On a spray gun for water-borne paint, this cap turns two supplies of air at 5 bar into a ring that atomises the paint (at least 5 g/s) and side jets that flatten it to a fan (at least 3.5 g/s), and the painter turns it by hand to set the fan's direction. It sits in a nozzle recess 22 mm wide and 1.5 mm deep: atomising air enters inside the recess through a 3.5 mm hole 7.75 mm off the axis, fan air through one hole in the face outside it, 13.5 mm off the axis. From the recess floor, the paint tip is 12 mm across up to 6.5 mm, tapers to 2 mm at 12.5 and ends at 14.5, and a screwed ring with a 29.2 mm hole and 33 mm of room behind it clamps the cap at 5.5 mm; 300 are needed a year.

Wet paint and daily cleaning call for stainless steel, and 303 cuts well. Nearly everything is round, so the cap is turned; then a 12 mm slot is milled across to leave two horns.

The 3.2 mm centre hole leaves 4.9 mm² round the tip's 2 mm nose. At 5 bar about 1.1 g/s pass each square millimetre, so the ring gets 5.5 g/s. Two horn jets of 1.5 mm pass 4 g/s.

A 21.96 mm spigot keeps the two airs apart. It is 3.5 mm long in a 1.5 mm recess, so the flange stands 2 mm off the nozzle. That gap is a ring-shaped chamber, which feeds both horns wherever the cap is turned.

The jets lean 30° forward and meet about 8 mm ahead of the paint's outlet. Each horn is sloped square to its jet, so the small drill starts on a flat and does not wander.

A plain slot would leave the horns with edges of about 66°, where the painter's fingers grip. So the sides of the horns, and the rim at both ends of the slot, are broken by at least 0.2 mm. The mouths of the jets and of the centre hole stay sharp.

The part in OpenSCAD (millimetres):

```openscad
// Air cap. The floor of the nozzle's recess lies at z = 320.5, and z runs toward the spray.

$fn = 96;
eps = 0.5;  // cutters overrun the faces that they open

FIT = 0.04;  // a spigot is so much under its pilot bore

RING_THREAD = 34;
CAP_PILOT = 22;
TIP_SEAT = 320.5;
TIP_END = 335;
AIR_RING = 3.2;
CAP_FLANGE = [324, 326];
CAP_D = 29;
HORN_END = 343;
HORN_GAP = 12;
HORN_JET = 1.5;
HORN_ANGLE = 30;
HORN_BREAK = 0.2;  // the least break of the edges that the slot leaves to the painter's fingers

// corners (diameter, z)
AIR_CAP_OUTSIDE = [  // its spigot parts the two airs; the fan air runs round it under the flange
    [CAP_PILOT - 0.6, TIP_SEAT],
    [CAP_PILOT - FIT, TIP_SEAT + 0.3],
    [CAP_PILOT - FIT, CAP_FLANGE[0]],
    [RING_THREAD - 1.2, CAP_FLANGE[0]],
    [RING_THREAD - 1.2, CAP_FLANGE[1]],
    [CAP_D, CAP_FLANGE[1]],
    [CAP_D, TIP_END - HORN_BREAK],
    [CAP_D - 2 * HORN_BREAK, TIP_END],
    [CAP_D - 3, HORN_END - 3],
    [CAP_D - 10, HORN_END],
];
AIR_CAP_INSIDE = [  // from the spray end down
    [AIR_RING, HORN_END],
    [AIR_RING, TIP_END - 1],
    [16, TIP_END - 3.3],
    [16, CAP_FLANGE[0]],
    [19, CAP_FLANGE[0]],
    [19, TIP_SEAT],
];
HORN_SLOPE = 5;  // the top of each horn leans back so far down, square to its jet


// from the cap's axis to the horn's front
function horn_front(z) = HORN_GAP / 2 + max(z - HORN_END + HORN_SLOPE, 0) * tan(HORN_ANGLE);

// radius of the horn's back
function horn_back(z) =
    let (rise = z - HORN_END + 3)
    CAP_D / 2 - 1.5 - rise * (rise > 0 ? 3.5 / 3 : (1.5 - HORN_BREAK) / 5);

module body() {
    rotate_extrude()
        polygon([for (c = concat(AIR_CAP_OUTSIDE, AIR_CAP_INSIDE)) [c[0] / 2, c[1]]]);
}

// The gap between the horns, with their sloping tops
module slot() {
    low = HORN_GAP / 2;
    high = horn_front(HORN_END);
    rotate([90, 0, 90])
        linear_extrude(2 * CAP_D, center = true)
            polygon([
                [-low, TIP_END],
                [low, TIP_END],
                [low, HORN_END - HORN_SLOPE],
                [high, HORN_END],
                [high, HORN_END + eps],
                [-high, HORN_END + eps],
                [-high, HORN_END],
                [-low, HORN_END - HORN_SLOPE],
            ]);
}

// Breaks both sides of each horn with a ring-shaped cutter, whose bore follows the horn's edges a little inside them.
module break_horns() {
    inset = 0.75 * HORN_BREAK;
    middle = CAP_D / 2;  // the cutter's axis stands so far off the cap's
    levels = [
        TIP_END,
        for (z = [HORN_END - HORN_SLOPE, HORN_END - 3, HORN_END - 2, HORN_END - 1, HORN_END, HORN_END + 0.5]) z - inset
    ];
    bore = [
        for (z = levels)
            let (outside = horn_back(z + inset), inside = horn_front(z + inset))
            [sqrt(pow(outside, 2) + pow(middle, 2) - 2 * middle * inside) - inset, z]
    ];
    for (y = [-middle, middle])
        translate([0, y, 0])
            rotate_extrude()
                polygon(concat(bore, [
                    [CAP_D / 2 + 3.5, HORN_END + 1],
                    [CAP_D / 2 + 3.5, TIP_END],
                ]));
}

// A hole down from z = 0
module drill(d, depth) {
    translate([0, 0, -depth])
        cylinder(d = d, h = depth + eps);
}

module horn_feed() {
    translate([12.4, 0, CAP_FLANGE[0]])
        rotate([0, 170, 0])
            translate([0, 0, 0.5])
                drill(2.5, 16.5);
}

module horn_jet() {
    translate([HORN_GAP / 2, 0, HORN_END - HORN_SLOPE])
        rotate([0, HORN_ANGLE - 90, 0])
            translate([1.7, 0, 0])
                drill(HORN_JET, 3.6);
}


difference() {
    body();
    slot();
    break_horns();
    for (angle = [90, -90])
        rotate([0, 0, angle]) {
            horn_feed();
            horn_jet();
        }
}
```
